The turning column of a wafer robot rises through a 71 mm hole in a fixed plate and is wiped down in a clean room. From its lower end, two bearings of 52 mm outside diameter and 7 mm width sit inside it at 3 to 10 mm and 83 to 90 mm, with a loose spacer 73 mm long between their outer rings. A drive pulley closes the lower end with a 52 mm spigot 3.4 mm long, four M4 screws and a 4 mm dowel on a 30 mm radius. The spigot enters 3 mm, up to the lower bearing, and 0.4 mm stays open between the faces. At 196 mm an arm bearing cap sits on it, with a 51 mm spigot 4 mm long, six M3 screws and a 3 mm dowel on a 29.8 mm radius. The two dowels are 25° apart. A crash stop puts up to 37 N m through the lower joint. 300 a year.

People wipe this surface and wafers pass near it, so I want bare metal with no coating to wear. It is 304 tube, ground to 68 mm outside, which leaves 1.5 mm all round in the plate's hole.

The 52 mm bearing bore runs 90 mm deep in one chucking, so both bearings share an axis. It then steps down to 48 mm, and that step stops the upper ring while the pulley's spigot presses from below. The top opens to 51 mm for the cap.

The wall is 8 mm at the lower end, enough for M4 threads on a 30 mm radius with 2 mm of metal to each side. The dowel there can carry the whole crash torque: 37 / 0.03 = 1.2 kN, or about 100 MPa of shear in a 4 mm pin. The reamed dowel holes also fix the arm's heading to the pulley.

The model, in CadQuery:

```python
"""Column."""

import math
import cadquery as cq


def polar(radius, angle):
    return radius * math.cos(math.radians(angle)), radius * math.sin(math.radians(angle))


def spaced(radius, count, start=0):
    return [polar(radius, start + 360 * k / count) for k in range(count)]


PITCH = {3: 0.5, 4: 0.7}
B6808_D, B6808_WIDTH = 52, 7
PRESS = 0.02  # off the reamed hole that an m6 pin is pressed into (the cap's dowel), and added to one that it slides into (the pulley's)
COLUMN_Z = 173
COLLAR_Z = 369
COLUMN_D = 68
COLUMN_SPAN = 80
THETA_SPIGOT = 3
STOP_ANGLE = 5
COLUMN_L, COLUMN_BORE, CAP_PILOT = COLLAR_Z - COLUMN_Z, 48, 51  # the bore is the upper 6808's shoulder
SEAT_L = THETA_SPIGOT + COLUMN_SPAN + B6808_WIDTH
PILOT_L = 6
EDGE = 0.4
THETA_CIRCLE = 30
COLLAR_CIRCLE = 29.8
THETA_DOWEL_D = 4
CAP_DOWEL_D = 3
CAP_DOWEL_DEPTH = 4.5
THETA_SCREWS, COLLAR_SCREWS = spaced(THETA_CIRCLE, 4, STOP_ANGLE + 45), spaced(COLLAR_CIRCLE, 6)
THETA_DOWEL, CAP_DOWEL = polar(THETA_CIRCLE, STOP_ANGLE), polar(COLLAR_CIRCLE, 30)
# kind, d, at, z, depth
COLUMN_HOLES = [
    ("tap", 4, THETA_SCREWS, 0, 8),
    ("ream", THETA_DOWEL_D + PRESS, [THETA_DOWEL], 0, 6),
    ("tap", 3, COLLAR_SCREWS, COLUMN_L, -7),
    ("ream", CAP_DOWEL_D - PRESS, [CAP_DOWEL], COLUMN_L, -CAP_DOWEL_DEPTH),
]


def rod(at, d, z, depth):
    return cq.Workplane("XY", origin=(0, 0, z)).pushPoints(at).circle(d / 2).extrude(depth)


def tap_drill(d):
    return round(round((d - PITCH[d]) / 0.05) * 0.05, 2)


column = (
    cq.Workplane("XZ")
    .polyline(
        [
            (COLUMN_D / 2, 0),
            (COLUMN_D / 2, COLUMN_L),
            (CAP_PILOT / 2, COLUMN_L),
            (CAP_PILOT / 2, COLUMN_L - PILOT_L),
            (COLUMN_BORE / 2, COLUMN_L - PILOT_L),
            (COLUMN_BORE / 2, SEAT_L),
            (B6808_D / 2, SEAT_L),
            (B6808_D / 2, 0),
        ]
    )
    .close()
    .revolve(360, (0, 0), (0, 1))
)

# the edges of both ends and of the shoulder between the bearing and the cap
column = (
    column.edges("%CIRCLE")
    .filter(
        lambda e: e.Center().z < 0.01
        or e.Center().z > COLUMN_L - 0.01
        or e.radius() < COLUMN_BORE / 2 + 0.01
    )
    .chamfer(EDGE)
)

for kind, d, at, z, depth in COLUMN_HOLES:
    column = column.cut(rod(at, d, z, depth))
    if kind == "tap":
        way = math.copysign(1, depth)
        column = column.cut(rod(at, tap_drill(d), z, depth + way * 2 * PITCH[d]))

result = column
```
